- Shields leads that run through the middle of a robot's hollow forearm joint, and closes its grease room.
- Datum: rear face of the gear case, depth counted forward.
- Fixed in a 31 mm bore, 24 deep from that face. It can only be put in from the rear.
- Passes through a reducer shaft of 32 mm bore that spins at up to 1,150 rpm.
- A 30 × 47 × 7 lip seal turns on it at depth 130 to 137, at up to 36 rpm.
- Behind the rear face, a motor's flange comes within 20 mm of the axis.
- Leads: a bundle of about 17 mm, threaded through with their small plugs.
- 200 a year; grease outside, dry inside.

The seal asks for 30 mm outside and the spinning shaft for less than 32, so the tube runs at 30 mm and keeps 1 mm clear all round. A 2 mm wall leaves a 26 mm bore for a 17 mm bundle and its plugs.

It is turned from 6061-T6 tube in two chuckings. Bare aluminium would wear under a lip seal, so the tube is hard anodised.

At the rear it grows to 31.05 mm and is pressed into the 31 mm bore. A collar, 36 mm across and 4 mm thick, stops it at the right depth; its 18 mm radius passes the motor's flange with 2 mm to spare.

The front end lies at 142 mm, just past the seal, and its last 3 mm taper to 28 mm so that the lip rides up without damage. The bore's edges are broken at both ends to spare the leads.

The part in CadQuery (millimetres):

```python
"""Cable tube."""

import cadquery as cq

CASE_WALL = 24
TUBE_D, TUBE_SEAT, TUBE_BORE, TUBE_COLLAR, TUBE_L = 30, 31, 26, (36, 4), 142

bore_r, collar_r, tube_r = TUBE_BORE / 2, TUBE_COLLAR[0] / 2, TUBE_D / 2
seat_r = (TUBE_SEAT + 0.05) / 2

# Half section (radius, z), with the chamfers drawn in
CABLE_TUBE = [
    (bore_r, -TUBE_COLLAR[1] + 1),
    (bore_r + 1, -TUBE_COLLAR[1]),
    (collar_r - 0.5, -TUBE_COLLAR[1]),
    (collar_r, -TUBE_COLLAR[1] + 0.5),
    (collar_r, 0),
    (seat_r, 0),
    (seat_r, CASE_WALL - 2),
    (tube_r, CASE_WALL),
    (tube_r, TUBE_L - 3),
    (tube_r - 1, TUBE_L),
    (bore_r + 0.5, TUBE_L),
    (bore_r, TUBE_L - 0.5),
]

tube = cq.Workplane("XZ").polyline(CABLE_TUBE).close().revolve(360, (0, 0, 0), (0, 1, 0))

result = tube
```
